- Couples a hoist's lever to its brake gear: one way, the other way, or not at all.
- Gear: 80 mm diameter, 18 slots 8 mm wide and 6.5 mm deep.
- Pivot: 57 mm from the gear's axis, in 10.5 mm holes. Heights from the lever's rear face: rear plate 0 to 4 mm, gear teeth 8 to 18.5 mm, front sheet 20 to 22.5 mm.
- Inside, the lever's walls stand 33.5 mm either side of its centre line and meet the front sheet in a 4.5 mm radius.
- A selector knob, whose 10.4 mm bore ends at 34 mm, turns the pawl by a 3 mm cross pin at 29 mm.
- A sprung plunger with a 2.2 mm nose radius presses from the side away from the gear, at 12 mm, and must hold all three positions.
- Throw: 24 degrees each way.
- Tooth force: 3.6 kN.
- 6,000 a year.

Two horns, a shaped tail and a pivot in one piece would take many cuts, so this is an investment casting in 42CrMo4, quenched and tempered. Only the cross hole is drilled.

The horns mirror each other. Thrown by 24 degrees, the pawl's front lies on the gear's tips, while the horn enters a slot by 4.2 mm. In neutral the front clears the gear by 4.9 mm.

The tail has a shallow notch, where the plunger rests in neutral, and a sloping flank on each side, on which it keeps a horn engaged.

As one horn goes in, the other swings out to 32.6 mm, into the rounded corner of the lever. A 2.5 mm bevel on the horns' upper outer edges clears it and leaves 8 mm of working face.

The trunnions are 10 mm thick. The tooth force also turns the horn inward, on an arm of 14.2 mm, so the gear's tips press back on the pawl's front with 2.5 kN, 20.9 mm from the pivot. The pivot carries both: the front sheet takes about 2.4 kN, or 96 MPa. An 18 mm boss between the sheets leaves 0.3 mm of play at each end.

CAD program (CadQuery, mm):

```python
"""Lever pawl. z runs along its pivot, with the lever's rear face at z = 58.5; the gear lies toward -x."""

import math
import cadquery as cq

CHANGE_R = 40
CHANGE_Z = (66.5, 77)
LEVER_T = 2.5
LEVER_FACE = 81
LEVER_BACK = 58.5
INNER_T = 4
LEVER_ROOF, LEVER_FLOOR = LEVER_FACE - LEVER_T, LEVER_BACK + INNER_T
SELECTOR_X = 57
SELECTOR_THROW = 24
TRUNNION_D = 10
TRUNNION_TOP = 92
CROSS_PIN_D = 3
CROSS_PIN_Z = 87.5
PAWL_FRONT = CHANGE_R - SELECTOR_X * math.cos(math.radians(SELECTOR_THROW))  # thrown, it lies on the teeth
HORN_REACH, HORN_BEVEL = 28.7, 2.5  # the bevel keeps the idle horn clear of the lever's inside corner
HORN = [(PAWL_FRONT, 24.2, 0.8), (-16.4, 25.6, 1), (-16.4, HORN_REACH, 1), (-7, HORN_REACH, 4), (6, 11.5, 8), (13, 10.5, 3), (20.2, 3.6, 1.2)]
NOTCH_X = 18


def both_sides(corners):
    """The corners, then their mirror image in the x axis."""
    return [*corners, *[(x, -y, r) for x, y, r in reversed(corners)]]


drilled = True

corners = [(NOTCH_X, 0, 1.5), *both_sides(HORN[::-1])]
pawl = (
    cq.Workplane("XY", origin=(0, 0, CHANGE_Z[0]))
    .polyline([(x, y) for x, y, _ in corners])
    .close()
    .extrude(CHANGE_Z[1] - CHANGE_Z[0])
)
for x, y, radius in corners:
    corner = cq.selectors.NearestToPointSelector((x, y, sum(CHANGE_Z) / 2))
    pawl = pawl.edges("|Z").edges(corner).fillet(radius)

bevels = (
    cq.Workplane("YZ")
    .pushPoints([(HORN_REACH, CHANGE_Z[1]), (-HORN_REACH, CHANGE_Z[1])])
    .polygon(4, 2 * HORN_BEVEL)
    .extrude(HORN_REACH, both=True)
)
pawl = pawl.cut(bevels)

r, boss = TRUNNION_D / 2, TRUNNION_D / 2 + 4
trunnion = (
    cq.Workplane("XZ")
    .polyline([(0, LEVER_BACK), (r, LEVER_BACK), (r, LEVER_FLOOR + 0.3), (boss, LEVER_FLOOR + 0.3), (boss, LEVER_ROOF - 0.3), (r, LEVER_ROOF - 0.3),
               (r, TRUNNION_TOP), (0, TRUNNION_TOP)])
    .close()
    .revolve(360, (0, 0), (0, 1))
)
pawl = pawl.union(trunnion)

if drilled:
    cross_hole = cq.Workplane("XZ", origin=(0, 0, CROSS_PIN_Z)).circle(CROSS_PIN_D / 2).extrude(15, both=True)
    pawl = pawl.cut(cross_hole)

result = pawl
```
